This is the visible front of the box that holds a robot's advertising screen. The box also props the front ends of three trays, together about 200 N.

Datum: the robot's upright axis, front toward −y, heights from the floor. The base below is round, radius 280, and the front must be flush with it. It stands on the deck at 300 and ends under the top tray at 881. At both sides it meets the box's flat back, whose inner face is at y −186. Floor, sill and lintel plates fit inside the curve. The sill's top is at 329 and the lintel's underside at 851.

The screen's black frame is flat, 312 wide and 518 high, centred at height 590, with its glass face at y −230. It must go in from the front and be centred by eye. Guests will touch and knock this face. 200 a year.

A single curve lets flat sheet do the work: the window is cut by laser first, but its blank stays in on short tabs along all four sides while the sheet is rolled to R280; then the tabs are cut and dressed. With the window open, the narrow strips beside it would pass the rolls almost unbent, up to 2 off the curve. DC01 rolls and welds easily, and the piece is painted with the welded frame.

The window is 316 x 522 with R10 corners, which leaves 2 all round the screen's frame for centring. At that width the curve's inside lies at y −229, level with the glass, so the upright edges frame the screen without standing over it. Top and bottom edges meet lintel and sill. The laser leaves the window's outer edges sharp, where guests' hands pass, so they are rounded off to R0.5 all round, once the tabs are dressed and before painting.

The sheet spans 48 degrees to each side, where it reaches the box's back. Beside the window a strip about 66 wide remains on each side. At 1.5 thick the two give 198 mm2, so 200 N of trays is about 1 MPa; the thickness is there for knocks.

The part in build123d (millimetres):

```python
"""Housing front. z = 0 is the deck's top, 300 above the floor; x and y are taken from the robot's axis."""

import math
from build123d import *

SHEET_T = 1.5  # sheet thickness
BASE_R = 280
DECK_Z = 300
BACK_Y = -186  # inner face of the housing's back
WINDOW_W, WINDOW_H, WINDOW_R, DISPLAY_Z = 316, 522, 10, 590
WINDOW_EDGE_R = 0.5  # rounds the window's outer edges, where guests' hands pass
SKIN_R = BASE_R - SHEET_T  # inside of the curve
HOUSING_ANGLE = math.degrees(math.acos(-BACK_Y / SKIN_R))
WINDOW_ANGLE = math.degrees(math.asin(WINDOW_W / 2 / SKIN_R))
TRAY_Z = (363, 603, 881)
HOUSING_H = TRAY_Z[2] - DECK_Z


def bow(radius, t, start, end, z0, z1, corner=0):
    """Sheet rolled about z to that outside radius, between two angles from the front."""
    a = math.radians(start)
    with BuildPart() as sheet:
        with BuildSketch(Plane((0, 0, 0), x_dir=(math.sin(a), -math.cos(a), 0), z_dir=(-math.cos(a), -math.sin(a), 0))):
            with Locations((radius - t, z0)):
                Rectangle(t, z1 - z0, align=Align.MIN)
        revolve(axis=Axis.Z, revolution_arc=end - start)
        if corner:
            fillet(sheet.edges().filter_by(lambda e: abs(e.length - t) < 1e-4), corner)
    return sheet.part


middle = DISPLAY_Z - DECK_Z
sheet = bow(BASE_R, SHEET_T, -HOUSING_ANGLE, HOUSING_ANGLE, 0, HOUSING_H)
window = bow(BASE_R + 2, 5, -WINDOW_ANGLE, WINDOW_ANGLE, middle - WINDOW_H / 2, middle + WINDOW_H / 2, WINDOW_R)
with BuildPart() as front:
    add(sheet)
    add(window, mode=Mode.SUBTRACT)
    outside = front.faces().sort_by(SortBy.AREA)[-1]
    fillet(outside.inner_wires()[0].edges(), WINDOW_EDGE_R)

result = front.part
```
